- Connects a removable cutter to a fast shaft in a bread maker. The user drops it on blind, at any angle.
- Datum: underside of the cutter's flat centre, z upward.
- Cutter: 1 mm sheet, with a 14.5 mm hole that has two flats 13 mm apart.
- Shaft from below: 5.94 mm diameter, tip at z = 14.1 mm, pointed to 3.9 mm. A cross pin, 2.5 mm thick and 10 mm long, has its centre at z = 5.6 mm. The hub rests on this pin.
- Below: a fixed face at z = −1.4 mm.
- Above: a cover whose inside narrows from 19 mm diameter at z = 8.5 mm to 13 mm at its ceiling, z = 18.5 mm.
- Load: 0.4 N·m at 3,000 rpm.
- Wet rice, washing, 180 °C; food contact.
- Quantity: 50,000 a year.

Finding the pin blind needs ramps and crossed slots inside a small socket. Cutting these 50,000 times a year would be slow, so I injection-mould the hub in 304 stainless powder and sinter it. All the ramps and slots open downward, in the line of draw.

- **Mouth:** 10.8 mm wide, it catches the pointed shaft about 3.4 mm off centre.
- **Slots:** two, crossed, 2.8 mm wide for the 2.5 mm pin. Ramps between them meet in ridges, so the pin slides into one slot or the other from any angle.
- **Seat:** the slots end at z = 6.85 mm, on top of the pin, which sets the cutter's height. Each end of the pin pushes with 400/(2 × 4) = 50 N.
- **Length:** 17.5 mm, which leaves 1 mm to the ceiling, too little to lift off the pin.
- **Cutter joint:** flats carry the torque. A flange above and a collar staked 0.6 mm thick below hold the sheet, and 0.8 mm remains to the fixed face.

The model, in OpenSCAD:

```openscad
// Cutter hub.

$fn = 96;
eps = 0.01;

SHAFT_OUT = 15.5;
PIN_D = 2.5;
PIN_AT = 8.5;
CUTTER_T = 1;

HUB_SEAT_D = 14.5;
HUB_AF = 13;
STAKE_D = 16;
STAKE_T = 0.6;
HUB_FLANGE_D = 17.5;
HUB_FLANGE_T = 1.5;

HUB_BODY_D = 14;
HUB_CAP_D = 9.5;
HUB_L = 17.5;
HUB_TIP_R = 3.5;
HUB_WALL = 1.6;
HUB_BORE = 6.1;

MOUTH_D = 10.8;
SLOT_W = 2.8;
RAMP_FROM = 0.5;
RAMP_TO = 3.5;

CUTTER_UP = 1.4;
SLOT_END = SHAFT_OUT - PIN_AT + PIN_D / 2 - CUTTER_UP;

// Arc of radius r that rounds the corner p between its neighbours a and b.
function fillet(a, p, b, r) =
    let (
        u = (a - p) / norm(a - p),
        v = (b - p) / norm(b - p),
        half = acos(u * v) / 2,
        centre = p + (u + v) / norm(u + v) * r / sin(half),
        from = p + u * r / tan(half) - centre,
        start = atan2(from[1], from[0]),
        sweep = sign(cross(v, u)) * (180 - 2 * half),
        steps = ceil($fn * abs(sweep) / 360)
    )
    [for (i = [0:steps]) centre + r * [cos(start + sweep * i / steps), sin(start + sweep * i / steps)]];

module double_d(diameter, across, height) {
    linear_extrude(height)
        intersection() {
            circle(d = diameter);
            square([2 * diameter, across], center = true);
        }
}

// The bore and two crossed slots for the pin. Their ramps meet in ridges,
// which centre the shaft and turn the hub onto the pin from any angle.
module hub_socket() {
    mouth = MOUTH_D / 2;
    slot = SLOT_W / 2;
    bore = HUB_BORE / 2;
    end = HUB_L - HUB_WALL - 1;
    ridge = mouth * cos(45) + 0.1;

    module pin_slot() {
        rotate([90, 0, 0])
            linear_extrude(2 * (mouth + 1), center = true)
                polygon([
                    [-ridge, -2], [ridge, -2], [ridge, RAMP_FROM], [slot, RAMP_TO], [slot, SLOT_END],
                    [-slot, SLOT_END], [-slot, RAMP_TO], [-ridge, RAMP_FROM],
                ]);
    }

    module shaft_bore() {
        rotate_extrude()
            polygon([[0, 0], [bore, 0], [bore, end], [0, end + 1]]);
    }

    intersection() {
        union() {
            pin_slot();
            rotate([0, 0, 90]) pin_slot();
        }
        cylinder(h = 2 * HUB_L, r = mouth, center = true);
    }
    shaft_bore();
}

// The hub above the cutter.
module hub_body() {
    flange = HUB_FLANGE_D / 2;
    body = HUB_BODY_D / 2;
    cap = HUB_CAP_D / 2;
    top = CUTTER_T + HUB_FLANGE_T;

    flange_top = [flange, top];
    body_foot = [body + 0.1, top];
    shoulder = [body, SLOT_END + 0.8];
    cap_foot = [cap + 0.1, SLOT_END + 2.8];
    tip = [cap, HUB_L];
    tip_centre = [0, HUB_L];

    rotate_extrude()
        polygon(concat(
            [[0, CUTTER_T], [flange, CUTTER_T], flange_top],
            fillet(flange_top, body_foot, shoulder, 0.8),
            fillet(body_foot, shoulder, cap_foot, 0.8),
            fillet(shoulder, cap_foot, tip, 0.8),
            fillet(cap_foot, tip, tip_centre, HUB_TIP_R),
            [tip_centre]
        ));
}

difference() {
    union() {
        hub_body();
        translate([0, 0, -eps])
            double_d(HUB_SEAT_D, HUB_AF, CUTTER_T + 2 * eps);
        // staked over the cutter, which swells the seat to fill its hole
        translate([0, 0, -STAKE_T])
            cylinder(h = STAKE_T, d = STAKE_D);
    }
    hub_socket();
}
```
